Design the plate that joins the two uprights of a moving bridge underneath a fixed worktable. It rides on four guide blocks and is pushed by one ball nut. Quantity: 120 a year.

Datum: centre of the plate's underside; x across, y along the travel, z up.
- Guide blocks: tops at z = 0, centres at (±310, ±80), M5 threads on 32 (x) by 36 (y).
- Nut seat below the centre: M6 threads on 50 (x) by 24 (y). It pushes with up to 2,150 N along y.
- Uprights: feet 30 x 236, centred at x = ±395, standing on the plate. Each has M10 threads at y = -100, 0 and 100, usable for 23.
- The right upright is the reference and has two 8 mm reamed holes, 14 deep, at y = ±50. The left one is located from above.
- Each upright loads the plate with up to 850 N, up or down.
- The table's underside is at z = 41.

The uprights stand 85 mm outside the guide blocks, so the plate bends over them. With 850 N at 85 mm and a section 236 x 20 mm, less four screw holes, the stress is about 5 MPa. Stiffness matters more, and the ends move by about 0.06 mm.

It is S235 flat bar, sawn to 820 x 236 and milled on both sides, because the blocks bear on one face and the uprights on the other. At 20 mm thick it leaves 21 mm under the table for screw heads and clearance.

The M10 heads sink 11 mm into the underside. The remaining 9 mm lets a 30 mm bolt reach 21 mm into the upright.

Only the right upright gets pins, in 7.98 mm press seats. The seat at y = -50 goes through. The one at y = 50 is 10 mm deep, so that a relieved locating pin stops on its floor and takes up errors in hole distance.

CAD program (CadQuery, mm):

```python
"""Tie."""

import cadquery as cq

SIDES = (-1, 1)


def grid(across, along):
    """The four corners of a centred hole pattern."""
    return [(i * across / 2, j * along / 2) for i in SIDES for j in SIDES]


def row(count, step):
    return [(k - (count - 1) / 2) * step for k in range(count)]


clearance = {3: 3.4, 4: 4.5, 5: 5.5, 6: 6.6, 8: 9, 10: 11}
sunk = {5: (9.5, 5.5), 6: (11, 6.5), 8: (14, 9), 10: (17.5, 11)}  # counterbores for ISO 4762 heads: diameter, depth
dowel_seat = 7.98  # reamed under size for the pressed end of an 8 m6 dowel
diamond_in = 10
lead_in = 0.5
block_holes = grid(32, 36)
x_rail_x = 310
seat_holes = grid(50, 24)
bridge_w = 820
bridge_l = 236
tie_t = 20
x_block_ys = row(2, 160)
upright_t = 30
upright_x = (bridge_w - upright_t) / 2
upright_bolt_ys = row(3, 100)
upright_dowel_ys = row(2, 100)  # round dowel, diamond pin; under the right upright only; the left one is located from above


def around(centre, holes):
    return [(centre[0] + a, centre[1] + b) for a, b in holes]


tie_block_screws = [p for s in SIDES for y in x_block_ys for p in around((s * x_rail_x, y), block_holes)]

tie = (
    cq.Workplane("XY")
    .box(bridge_w, bridge_l, tie_t, centered=(True, True, False))
    .faces(">Z")
    .workplane(origin=(0, 0, tie_t))
    .pushPoints(tie_block_screws)
    .hole(clearance[5])
    .faces(">Z")
    .workplane(origin=(0, 0, tie_t))
    .pushPoints(seat_holes)
    .hole(clearance[6])
    .faces("<Z")
    .workplane(origin=(0, 0, 0))
    .pushPoints([(s * upright_x, y) for s in SIDES for y in upright_bolt_ys])
    .cboreHole(clearance[10], *sunk[10])
)

for y, depth in zip(upright_dowel_ys, (tie_t, diamond_in)):  # the diamond pin stops on the floor of its seat
    tie = (
        tie.faces(">Z")
        .workplane(origin=(0, 0, tie_t))
        .pushPoints([(upright_x, y)])
        .cskHole(dowel_seat, dowel_seat + 2 * lead_in, 90, depth)
    )

result = tie
```
